- Takes about 1 A at 24 V from a fixed brush into a turning clutch.
- The brush is 6 mm wide and presses radially inward; the clutch turns at up to 2,500 r/min in splashed oil.
- Datum: the ring's rear edge, on the clutch axis.
- It is pressed onto an insulating sleeve of 92.1 mm diameter, against a flange at 9.5 mm.
- The flange in front and the collar behind are both 95 mm across; the brush must not touch them.
- A brass tag, 4 mm wide, is soldered inside the bore over the first 3.8 mm.
- Room outside: 110 mm diameter.
- 1,500 are needed a year.

The brush rubs at π x 0.096 x 2,500 / 60 = 12.6 m/s, so the track has to be hard and true. I part the ring from C45 tube, induction harden it over its whole width, and grind bore and track.

At 96 mm outside it stands 0.5 mm proud of its neighbours, which keeps the brush off them. The width is 9.5 mm. After 0.5 mm chamfers the flat track is 8.5 mm, or 1.25 mm to spare on each side of the brush.

The 92 mm bore gives 0.1 mm of interference on the sleeve. That loads the 2 mm wall with at most 0.1 / 92 x 210,000 = 228 MPa, and with less because the sleeve gives. The bore's edges are broken by 0.3 mm. The track has no hole or joint, since the tag is soldered inside.

CAD program (FreeCAD, mm):

```python
"""Slip ring."""

import FreeCAD as App
import Part
from FreeCAD import Vector

EDGE = 0.3  # broken edges
LEAD_IN = 0.5
SLIP_D = 96
SLIP_W = 9.5
SLIP_BORE = 92


def ring(bore, outside, height, z=0):
    base = Vector(0, 0, z)
    return Part.makeCylinder(outside / 2, height, base).cut(
        Part.makeCylinder(bore / 2, height, base)
    )


def rims(piece, diameter):
    """The round edges of one diameter."""
    return [
        edge
        for edge in piece.Edges
        if isinstance(edge.Curve, Part.Circle)
        and abs(2 * edge.Curve.Radius - diameter) < 0.001
    ]


slip = ring(SLIP_BORE, SLIP_D, SLIP_W)
slip = slip.makeChamfer(LEAD_IN, rims(slip, SLIP_D))
slip = slip.makeChamfer(EDGE, rims(slip, SLIP_BORE))

result = slip
Part.show(result)
```
